A ticket printer and its paper roll sit on two drawer slides inside a robot's torso. This part carries the slides between four uprights.

Datum: underside of the shelf, centre of the frame, y to the rear.
- Uprights: inner faces 170 apart, slots centred at y ±65, with M4 slot nuts 20 above the datum.
- Slides: 27 wide, 200 long, centred at x ±27, y −16. Each fixed rail has M4 threads 168 apart, open downward.
- A voltage regulator, 30 × 60 × 16, hangs below at (−66, 20), with two M3 screws 50 apart along y.
- Cables run down outside the 170 mm width.

Load: about 2.5 kg, of which 1.1 kg is the paper roll, centred at y 38. All of it travels 150 to the rear when paper is changed. The slides must stay parallel. One per robot, 120 a year.

With the tray out, the roll's centre moves to y 188, past the rear uprights. The shelf therefore has to hold down at the front as well as carry. Moments about the rear screws are roughly 11 N × 0.123 m = 1.4 N m, so the front pair holds about 10 N, which M4 screws take easily.

I bend a U from 1.9 mm 5052 aluminium, an alloy that bends without cracking at this radius. Its sides, 30 mm high, lie against the uprights, take the screws and stiffen the floor along the slides.

The floor is 200 mm long, so both rails are supported from end to end. Their holes are cut in the same laser pass, which puts them in line, but an M4 screw can shift 0.25 mm each way in its 4.5 mm hole. The gap between the rails could so differ by up to 1 mm over the 168 mm between screws. To set the slides parallel, a 27 mm spacer lies between the fixed rails at each end while their screws are tightened. The regulator's holes come with them, and the part needs no machining after bending.

The model, in CadQuery:

```python
"""Printer shelf."""

import cadquery as cq

THIN = 1.9
CLEAR = {2.5: 2.9, 3: 3.4, 4: 4.5, 5: 5.5, 6: 6.6, 8: 9}
PROFILE = 20
UPRIGHT_AT = (95, 65)
FRAME_X = UPRIGHT_AT[0] + PROFILE / 2
SHELF_Y = (-116, 84)
SHELF_SIDE = 30
SLIDE_X = 27
SLIDE_Y = sum(SHELF_Y) / 2
SLIDE_SCREWS = (-84, 84)
REGULATOR_AT = (-66, 20)
REGULATOR_SCREWS = 50


def trough(width, bottom, radius):
    """A block as long as the shelf, from bottom up to the top of its sides, with its lower long edges rounded."""
    return (
        cq.Workplane("XY", origin=(0, SHELF_Y[0], bottom))
        .box(width, SHELF_Y[1] - SHELF_Y[0], SHELF_SIDE - bottom, centered=(True, False, False))
        .edges("|Y and <Z")
        .fillet(radius)
    )


SLIDE_HOLES = [(s * SLIDE_X, SLIDE_Y + y) for s in (1, -1) for y in SLIDE_SCREWS]
REGULATOR_HOLES = [(REGULATOR_AT[0], REGULATOR_AT[1] + s * REGULATOR_SCREWS / 2) for s in (1, -1)]
SHELF_X, SHELF_SCREW_Z = FRAME_X - PROFILE, SHELF_SIDE - 10

shelf = trough(2 * SHELF_X, 0, 2 * THIN).cut(trough(2 * (SHELF_X - THIN), THIN, THIN))
for d, points in ((CLEAR[4], SLIDE_HOLES), (CLEAR[3], REGULATOR_HOLES)):
    shelf = shelf.cut(cq.Workplane("XY").pushPoints(points).circle(d / 2).extrude(10))
shelf = shelf.cut(
    cq.Workplane("YZ")
    .pushPoints([(s * UPRIGHT_AT[1], SHELF_SCREW_Z) for s in (1, -1)])
    .circle(CLEAR[4] / 2)
    .extrude(FRAME_X, both=True)
)

result = shelf
```
